The inner arm links the shoulder and elbow of a 50 kg SCARA robot. Datum: shoulder axis, at the arm's underside.

- Shoulder: the reducer's output, Ø150, enters 10 mm from below; twelve M10 on Ø120.
- Elbow, 550 mm away: an output Ø120 faces down at 101 mm height; eight M10 on Ø92. Its case, Ø153, turns with the outer arm and hangs down to 111 mm.
- Screws go in from the arm's side, and both reducers' grease plugs must stay in reach.
- The outer arm sweeps past at 157 mm height. Its stop pin, Ø24, circles the elbow at 203 mm radius down to 120 mm, and may meet this arm's flank only beyond 150° of elbow travel.
- On the underside, 129 mm toward the elbow, sits a stop pin with a Ø34 × 40 mm shank and M10 tail.
- A 6 mm dowel clocks each output. It sits on the bolt circle, square to the arm's length, on the right as seen from shoulder to elbow.
- 6 mm gauge pins set the zero of both joints. This arm's meet the base's 108 mm from the shoulder axis, 22.5° to the right of the line to the elbow, and the outer arm's 100 mm from the elbow axis, toward the shoulder.
- The arm is lifted by two M12 eyebolts in its top; with a third eyebolt in the lift's tower, they also carry the whole robot.

Tilt is 1950 N m at the shoulder and 1100 N m at the elbow. The axes must be parallel. 300 a year, indoors.

Stiffness between the two axes matters most here, so I make a closed box in cast iron, sand-cast with a core. The beam is 144 mm wide and 132 mm high with 7 mm walls. Its modulus of about 137 cm³ keeps 1950 N m at 14 MPa.

The core has to leave somewhere. It leaves upward over the shoulder and downward under the elbow, which are also the sides from which screws and grease plugs are reached. Round both openings the wall is cast 10 mm thick, for the M4 threads of their covers; the covers' seats leave 8.5 mm of it at the shoulder and 6 mm at the elbow.

The elbow's case gets a Ø160 recess, with 3.5 mm all round. The stop pin's seat and thread are deeper than the 36 mm floor there, so a cast boss surrounds them.

The pattern parts at a crease 61 mm up; above it the flanks have 1° of draft, below it they taper by 8 mm a side. The underside is faced together with the shoulder's seat, and the arm lies on that face while the elbow's seat is cut.

The model, in build123d:

```python
"""Inner arm."""

import math
from dataclasses import dataclass
from build123d import *

INNER_L = 550
INNER_H = 132
SHOULDER_GAP, ELBOW_GAP = 54, 25  # from the shoulder reducer's seat up to this arm, and from this arm up to the outer arm
LEAD_IN = 0.5
DOWEL = (6, 16)
EDGE_BREAK = 0.5
DRAFT = 1
PITCH = {3: 0.5, 4: 0.7, 5: 0.8, 6: 1, 8: 1.25, 10: 1.5, 12: 1.75}
CLEAR = {3: 3.4, 4: 4.5, 5: 5.5, 6: 6.6, 8: 9, 10: 11}
COUNTERBORE = {4: 8, 5: 10, 6: 11, 8: 14, 10: 18}
DOWN = [0, 0, -1]
SHOULDER_PIN_X = -129
STOP_BOSS = (16, 9)
SHOULDER_ZERO, ELBOW_ZERO = (108, 157.5), (100, 0)  # radius and angle at which a joint's two gauge pins meet
SHOULDER_D, BOWL_D, BEAM_W, BEAM_BLEND = 224, 208, 144, 22
CREASE_Z, TAPER, INNER_EDGE_R = 61, 8, (5, 3)
INNER_WALL, CAP_RIM, RIM_RUN = 7, 10, 40  # the beam's wall; the thicker one round each cap, and the length over which that would run out
SHOULDER_FLOOR, SHOULDER_ROOM_D, SHOULDER_WELL_D = 36, 206, 160
ELBOW_FLOOR, ELBOW_ROOM_D, ELBOW_WELL_D, BOWL_RECESS = 77, 186, 120, (160, 26)
SHOULDER_DISH, ELBOW_DISH, DISH_WEB, VENT_Y = 84, 60, 14, 16  # the floors are dished; their holes take the clamping screws and drain the dishes
SPOT = 2  # depth of a spot face in a cast skin
HOIST_X, HOIST_BOSS, PORT_WAY = (-130, -300), (20, 16, 32), 14  # threads for M12 eyebolts and their bosses; ways to the reducers' grease plugs
CAP_T, SHOULDER_CAP_D, SHOULDER_CAP_SINK, ELBOW_CAP_D, CAP_EDGE = 4, 188, 1.5, 152, 8


@dataclass(frozen=True)
class Cycloid:
    """A cycloidal reducer, from its case's seat toward its output."""
    flange: tuple
    body: tuple
    spigot: tuple
    pcd: float
    screw: int
    grip: float
    output: tuple
    out_pcd: float
    out_screws: int
    sleeve: tuple
    seal_d: float
    cord_d: float
    ratio: int = 81

    def output_bolts(self, at=(0, 0)):
        return ring(self.out_pcd, self.out_screws, 180 / self.out_screws, at)

    @property
    def pinion(self):
        """The input gear's end, on which its draw screw bears."""
        return self.output[1] - 18

    @property
    def inlet(self):
        """The grease inlet's distance from the axis; the outlet lies on the axis."""
        return self.sleeve[0] / 2 + 3.5


@dataclass(frozen=True)
class Stop:
    """An end stop's stud. Its thicker shank lies flush in a bored seat, so that the stud bends before the seat gives; the tail only draws it home, with thread lock."""
    d: float
    h: float
    shank: tuple
    tail: tuple
    relief: tuple

    @property
    def depth(self):
        return self.shank[1] + self.tail[1]


SHOULDER_PIN = Stop(24, 37, (34, 40), (10, 13), (2.65, 1))  # shank and tail
J1_GEAR = Cycloid((200, 52), (200, 52), (150, 6), 178, 8, 22, (150, 64), 120, 12, (40, -20, 32), 62, 157)
J2_GEAR = Cycloid((183, 19), (153, 58), (130, 5), 168, 6, 12, (120, 68), 92, 8, (30, -63, 12), 47, 138)
ELBOW_RECESS = 12


def ring(d, count, start=0, at=(0, 0)):
    return [(at[0] + d / 2 * math.cos(a), at[1] + d / 2 * math.sin(a)) for a in (math.radians(start + 360 * k / count) for k in range(count))]


def pair(x, y):
    return [(x, -y), (x, y)]


def facing(point, way):
    """A place on a face, its z pointing out of the metal."""
    return Plane(origin=point, z_dir=way).location


def above(z, points=((0, 0),)):
    return [facing((x, y, z), (0, 0, 1)) for x, y in points]


def below(z, points=((0, 0),)):
    return [facing((x, y, z), (0, 0, -1)) for x, y in points]


@dataclass(frozen=True)
class Holes:
    """Like holes. kind: drill, tap, ream, spot (a flat floor), recess (milled) or seat (H7, with a lead-in).
    head: a counterbore's diameter and depth, or a countersink's diameter alone."""
    kind: str
    d: float
    depth: float
    places: list
    through: bool = False
    head: tuple = ()
    fine: float = 0

    @property
    def pitch(self):
        return self.fine or PITCH[self.d]

    @property
    def drilled(self):
        """Diameter and depth of the drill that goes ahead."""
        if self.kind == "tap":
            return round(self.d - self.pitch + 0.01, 1), self.depth + 3 * self.pitch
        return (self.d - 0.15, self.depth + 1.5) if self.kind == "ream" else (self.d, self.depth)

    def seats(self, lift=0):
        """Where the heads of the screws bear."""
        return [place * Pos(0, 0, lift - (self.head[1] if len(self.head) == 2 else 0)) for place in self.places]

    def profile(self):
        r, end = self.d / 2, -self.depth - (1 if self.through else 0)
        if len(self.head) == 2:
            mouth = [(self.head[0] / 2, 2), (self.head[0] / 2, -self.head[1]), (r, -self.head[1])]
        elif self.head or self.kind == "seat":
            wide = self.head[0] / 2 if self.head else r + LEAD_IN
            mouth = [(wide, 0), (r, r - wide)]
        else:
            mouth = [(r, 2)]
        floor = [(r, end), (0, end)]
        if self.kind in ("drill", "tap", "ream") and not self.through:
            core, deep = self.drilled[0] / 2, -self.drilled[1]
            floor = [(r, end)] + ([(core, end), (core, deep)] if core < r else []) + [(0, deep - core * math.tan(math.radians(20)))]
        return [(0, mouth[0][1])] + mouth + floor


def screw_holes(size, depth, places, sunk=0):
    return Holes("drill", CLEAR[size], depth, places, True, (COUNTERBORE[size], sunk) if sunk else ())


def open_recess(d, depth, places, through=False):
    """A recess whose mouth a hand or a cable meets: its edge is broken."""
    return Holes("recess", d, depth, places, through, (d + 2 * EDGE_BREAK,))


def stop_holes(stop, places):
    """A stop's seat, and the thread for its tail in the seat's floor."""
    seat = Holes("seat", *stop.shank, places)
    return seat, Holes("tap", *stop.tail, seat.seats(-seat.depth), True)


def zero_pin(r, angle, side, at=(0, 0)):
    """The place of one link's gauge pin: it touches the other link's when the joint stands at 0."""
    return ring(2 * r, 1, angle + side * math.degrees(math.asin(DOWEL[0] / 2 / r)), at)


def dowel_seat(places):
    return Holes("ream", DOWEL[0], DOWEL[1] / 2, places)


def outline(points, plane=Plane.XZ):
    """A closed half section or profile, to revolve or extrude."""
    return Face(Wire.make_polygon([plane.from_local_coords(point) for point in points]))


def cut_holes(*groups):
    for holes in groups:
        cutter = Solid.revolve(outline(holes.profile()), 360, Axis.Z)
        add([cutter.moved(place) for place in holes.places], mode=Mode.SUBTRACT)


def lean(height):
    return height * math.tan(math.radians(DRAFT))


def level(z, sketch):
    return sketch.moved(Location((0, 0, z)))


ELBOW_AT = (-INNER_L, 0)
SHOULDER_SEAT = Holes("seat", J1_GEAR.output[0], J1_GEAR.output[1] - SHOULDER_GAP, below(0))
SHOULDER_BOLTS = screw_holes(10, SHOULDER_FLOOR - SHOULDER_SEAT.depth, below(SHOULDER_SEAT.depth, J1_GEAR.output_bolts()))
SHOULDER_SPOTS = Holes("spot", 20, SPOT, above(SHOULDER_FLOOR, J1_GEAR.output_bolts()))
SHOULDER_CAP_SEAT = open_recess(SHOULDER_CAP_D + 1, SHOULDER_CAP_SINK, above(INNER_H))
SHOULDER_CAP_TAPS = Holes("tap", 4, CAP_RIM - SHOULDER_CAP_SINK, above(INNER_H - SHOULDER_CAP_SINK, ring(SHOULDER_CAP_D - 2 * CAP_EDGE, 6)), True)
SHOULDER_PIN_SEAT, SHOULDER_PIN_TAP = stop_holes(SHOULDER_PIN, below(0, [(SHOULDER_PIN_X, 0)]))
SHOULDER_DOWEL = dowel_seat(below(SHOULDER_SEAT.depth, [(0, J1_GEAR.out_pcd / 2)]))
SHOULDER_ZERO_HOLE = dowel_seat(below(0, zero_pin(*SHOULDER_ZERO, 1)))
BOWL_FLOOR = INNER_H + ELBOW_GAP + ELBOW_RECESS - J2_GEAR.output[1]
BOWL = open_recess(*BOWL_RECESS, above(INNER_H, [ELBOW_AT]))
BOWL_SEAT = Holes("seat", J2_GEAR.output[0], INNER_H - BOWL.depth - BOWL_FLOOR, above(INNER_H - BOWL.depth, [ELBOW_AT]))
BOWL_BOLTS = screw_holes(10, BOWL_FLOOR - ELBOW_FLOOR, above(BOWL_FLOOR, J2_GEAR.output_bolts(ELBOW_AT)))
BOWL_SPOTS = Holes("spot", 20, SPOT, below(ELBOW_FLOOR, J2_GEAR.output_bolts(ELBOW_AT)))
BOWL_DOWEL = dowel_seat(above(BOWL_FLOOR, [(-INNER_L, J2_GEAR.out_pcd / 2)]))
BOWL_ZERO = dowel_seat(above(INNER_H, zero_pin(*ELBOW_ZERO, -1, ELBOW_AT)))
ELBOW_CAP_SEAT = open_recess(ELBOW_CAP_D + 1, CAP_T, below(0, [ELBOW_AT]))
ELBOW_CAP_TAPS = Holes("tap", 4, CAP_RIM - CAP_T, below(CAP_T, ring(ELBOW_CAP_D - 2 * CAP_EDGE, 6, 0, ELBOW_AT)), True)
VENTS = Holes("drill", 8.5, DISH_WEB, above(SHOULDER_FLOOR, pair(0, VENT_Y)) + above(ELBOW_FLOOR + DISH_WEB, pair(-INNER_L, VENT_Y)), True)
PORT_WAYS = Holes("drill", PORT_WAY, DISH_WEB, above(SHOULDER_FLOOR, [(0, 0), (J1_GEAR.inlet, 0)]) + above(ELBOW_FLOOR + DISH_WEB, [ELBOW_AT, (-INNER_L - J2_GEAR.inlet, 0)]), True)
INNER_HOIST_TAPS = Holes("tap", 12, 22, above(INNER_H, [(x, 0) for x in HOIST_X]))


def inner_outline(inset=0):
    with BuildSketch() as arm:
        Circle(SHOULDER_D / 2 - inset)
        with Locations(ELBOW_AT):
            Circle(BOWL_D / 2 - inset)
        Rectangle(INNER_L, BEAM_W - 2 * inset, align=(Align.MAX, Align.CENTER))
        fillet([v for v in arm.vertices() if abs(abs(v.Y) - BEAM_W / 2 + inset) < 0.01], BEAM_BLEND + inset)
    return arm.sketch


def inner_outside():
    """The inner arm's cast skin, parted at the crease."""
    with BuildPart() as arm:
        widest = level(CREASE_Z, inner_outline())
        for height, slope in ((INNER_H - CREASE_Z, DRAFT), (-CREASE_Z, math.degrees(math.atan(TAPER / CREASE_Z)))):
            with BuildPart() as half:
                extrude(widest, amount=abs(height), dir=(0, 0, height))
                draft(half.faces().filter_by(Plane.XY, reverse=True), Plane.XY.offset(CREASE_Z), math.copysign(slope, height))
        fillet(arm.faces().sort_by(Axis.Z)[-1].edges(), INNER_EDGE_R[0])
        fillet(arm.faces().sort_by(Axis.Z)[0].edges(), INNER_EDGE_R[1])
        add([dish(SHOULDER_DISH, 0, SHOULDER_FLOOR - DISH_WEB), dish(ELBOW_DISH, INNER_H, ELBOW_FLOOR + DISH_WEB, ELBOW_AT)], mode=Mode.SUBTRACT)
    return arm.part


def well(d, z0, z1, at=(0, 0)):
    """A cored opening, d across at z0, with its draft toward z1."""
    return Solid.make_cone(d / 2, d / 2 - 2 * lean(abs(z1 - z0)), abs(z1 - z0), Plane((*at, z0), z_dir=(0, 0, z1 - z0)))


def dish(d, z0, z1, at=(0, 0)):
    """A cast recess with a rounded floor at z1."""
    cone = well(d, z0, z1, at)
    return cone.fillet(4, cone.edges().filter_by(GeomType.CIRCLE).sort_by(SortBy.RADIUS)[:1])


def pin_boss(stop, x):
    """The cast boss round a stop pin's seat."""
    return Solid.make_cone(*(stop.shank[0] / 2 + wall for wall in STOP_BOSS), stop.depth, Plane((x, 0, 0)))


def boss_feet(room, z):
    """Where round bosses meet a core's floor or roof."""
    return [edge for edge in room.edges() if edge.is_closed and abs(edge.center().Z - z) < 0.01]


def inner_room(past):
    """The inner arm's core: it leaves upward at the shoulder and downward at the elbow."""
    wall, roof, rim, half = INNER_WALL, INNER_H - INNER_WALL, INNER_H - CAP_RIM, BEAM_W / 2 - INNER_WALL
    with BuildPart() as room:
        with BuildSketch(Plane.YZ) as beam:
            low, high = half - TAPER * (1 - wall / CREASE_Z), half - 2 * lean(roof - CREASE_Z)
            Polygon((-low, wall), (low, wall), (half, CREASE_Z), (high, roof), (-high, roof), (-half, CREASE_Z), align=None)
            fillet([v for v in beam.vertices() if abs(v.Y - CREASE_Z) > 1], 8)
        extrude(amount=-INNER_L)
        floor_end, cup_end = SHOULDER_PIN_X - SHOULDER_PIN.shank[0], -INNER_L + BOWL.d / 2 + 14
        for side_view in ([(1, 0), (1, SHOULDER_FLOOR), (floor_end, SHOULDER_FLOOR), (floor_end - SHOULDER_FLOOR, 0)],  # each reducer's floor, and the cap's rim across from it
                          [(1, INNER_H), (1, rim), (floor_end, rim), (floor_end - RIM_RUN, INNER_H)],
                          [(-INNER_L - 1, INNER_H), (-INNER_L - 1, ELBOW_FLOOR), (cup_end - 18, ELBOW_FLOOR), (cup_end + 20, INNER_H)],
                          [(-INNER_L - 1, 0), (-INNER_L - 1, CAP_RIM), (cup_end, CAP_RIM), (cup_end + RIM_RUN, 0)]):
            extrude(outline(side_view), amount=BEAM_W, both=True, mode=Mode.SUBTRACT)
        add([pin_boss(SHOULDER_PIN, SHOULDER_PIN_X)] + [Solid.make_cone(*HOIST_BOSS, Plane((x, 0, INNER_H), z_dir=DOWN)) for x in HOIST_X], mode=Mode.SUBTRACT)
        fillet([edge for z in (roof, rim, SHOULDER_FLOOR) for edge in boss_feet(room, z)], 4)
        for d, z0, z1, at in ((SHOULDER_ROOM_D, rim, SHOULDER_FLOOR, (0, 0)), (ELBOW_ROOM_D, ELBOW_FLOOR, CAP_RIM, ELBOW_AT)):
            chamber = well(d, z0, z1, at)
            add(chamber.fillet(4, chamber.edges().filter_by(GeomType.CIRCLE)))
        add([well(SHOULDER_WELL_D, rim, INNER_H + past), well(ELBOW_WELL_D, CAP_RIM, -past, ELBOW_AT)])
    return room.part


with BuildPart() as arm:
    add(inner_outside())
    add(inner_room(5), mode=Mode.SUBTRACT)
    cut_holes(SHOULDER_SEAT, SHOULDER_BOLTS, SHOULDER_SPOTS, SHOULDER_CAP_SEAT, SHOULDER_CAP_TAPS, SHOULDER_PIN_SEAT, SHOULDER_PIN_TAP, SHOULDER_DOWEL, SHOULDER_ZERO_HOLE,
              BOWL, BOWL_SEAT, BOWL_BOLTS, BOWL_SPOTS, BOWL_DOWEL, BOWL_ZERO, ELBOW_CAP_SEAT, ELBOW_CAP_TAPS, VENTS, PORT_WAYS, INNER_HOIST_TAPS)

result = arm.part
```
